- One of two trailing wheels under the tail of a 7.3 kg robotic mower.
- Datum: the wheel's mid-plane, on the axle's centre line; plus is toward the bracket.
- Axle: a fixed stainless rod of 8 mm, 38 mm above the ground.
- End stops on the rod: a collar face at +7.9 mm and a push-on cap at −10.2 mm. Both are 16 mm across. The rod ends at −14.4 mm.
- The bracket's leg stands at +22 mm. Its upper part passes 39 mm from the axle's centre line.
- Load: up to 72 N, if the whole mower tips onto one wheel. Speed: about 95 rpm.
- Mud, sand and wet clippings; no greasing for five seasons.
- 120,000 pieces a year.

At 72 N the hub sees a mean of only 72 / (8 × 17.6) = 0.5 MPa, and it slides at 0.04 m/s. That needs no bearing: PA6 runs dry on stainless steel, and the whole wheel is one moulding.

The bore is 8.4 mm at its tightest and opens slightly both ways for draft. The play lets grit pass and leaves room as the nylon takes up water. The hub is 17.6 mm long between stops 18.1 mm apart.

The axle's height fixes the 38 mm radius. The tread is 28 mm wide, to spread the load on soft ground, and still 8 mm clear of the leg. A dished web closes the side away from the bracket, and six ribs carry the rim on the open side. In the middle of the closed side a recess takes in part of the push-on cap. The mould parts on the crown of the tread, so the 24 shallow notches widen toward both sides and draw freely.

The part in FreeCAD (millimetres):

```python
"""Caster wheel."""

import math
import FreeCAD as App
import Part
from FreeCAD import Vector

THIN = 2.4
CASTER_R = 38
CASTER_W = 28
CASTER_NOTCHES = 24
CASTER_HUB = 7.6


def taper(x, y, tip, root, d, draft):
    """A drafted boss or core pin, d across at its tip."""
    h = abs(root - tip)
    r_tip = d / 2
    r_root = r_tip + h * math.tan(math.radians(draft))
    if root > tip:
        return Part.makeCone(r_tip, r_root, h, Vector(x, y, tip))
    return Part.makeCone(r_root, r_tip, h, Vector(x, y, root))


def rib(start, end, tip, root, t=1.6, draft=0.6):
    """A drafted rib between two points of the plan, t thick at its tip."""
    a, b = Vector(*start, 0), Vector(*end, 0)
    along = (b - a).normalize()
    across = Vector(-along.y, along.x, 0)
    grow = abs(root - tip) * math.tan(math.radians(draft))

    def loop(z, g):
        corners = [p + along * (e * g) + across * (s * (t / 2 + g)) + Vector(0, 0, z)
                   for p, e, s in ((a, -1, -1), (b, 1, -1), (b, 1, 1), (a, -1, 1))]
        return Part.makePolygon(corners + corners[:1])

    return Part.makeLoft([loop(tip, 0), loop(root, grow)], True, True)


def turned(points):
    """A solid of revolution about z, from its half section (r, z)."""
    corners = [Vector(x, 0, z) for x, z in points]
    face = Part.Face(Part.makePolygon(corners + corners[:1]))
    return face.revolve(Vector(0, 0, 0), Vector(0, 0, 1), 360)


def around(shape, count, start=0.0):
    return [shape.rotated(Vector(0, 0, 0), Vector(0, 0, 1), start + k * 360 / count) for k in range(count)]


w, r = CASTER_W / 2, CASTER_R
wheel = turned([(4.2, 0), (4.3, CASTER_HUB), (7.1, CASTER_HUB), (7.4, -7.6), (15, -7.6), (17, -w + THIN), (r - 5, -w + THIN), (r - 3.2, -w + 5), (r - 2.8, w), (r - 0.6, w), (r, 0), (r - 0.3, -w + 5), (r - 1.5, -w + 1.8), (r - 4.5, -w),
                (25, -w), (24.5, -w + 0.6), (23.5, -w + 0.6), (23, -w), (15.6, -w), (13.6, -10), (4.32, -10)])

spoke = rib((6.5, 0), (r - 2.4, 0), CASTER_HUB - 1, -8.5).fuse(rib((15.4, 0), (r - 2.8, 0), -8.5, -w + 1.5, 1.9))
wheel = wheel.multiFuse(around(spoke, 6)).removeSplitter()

notch = taper(r + 0.9, 0, 0, w + 1, 3, 2).fuse(taper(r + 0.9, 0, 0, -w - 1, 3, 2))
wheel = wheel.cut(around(notch, CASTER_NOTCHES, 180 / CASTER_NOTCHES)).removeSplitter()  # tread

result = wheel
Part.show(result)
```
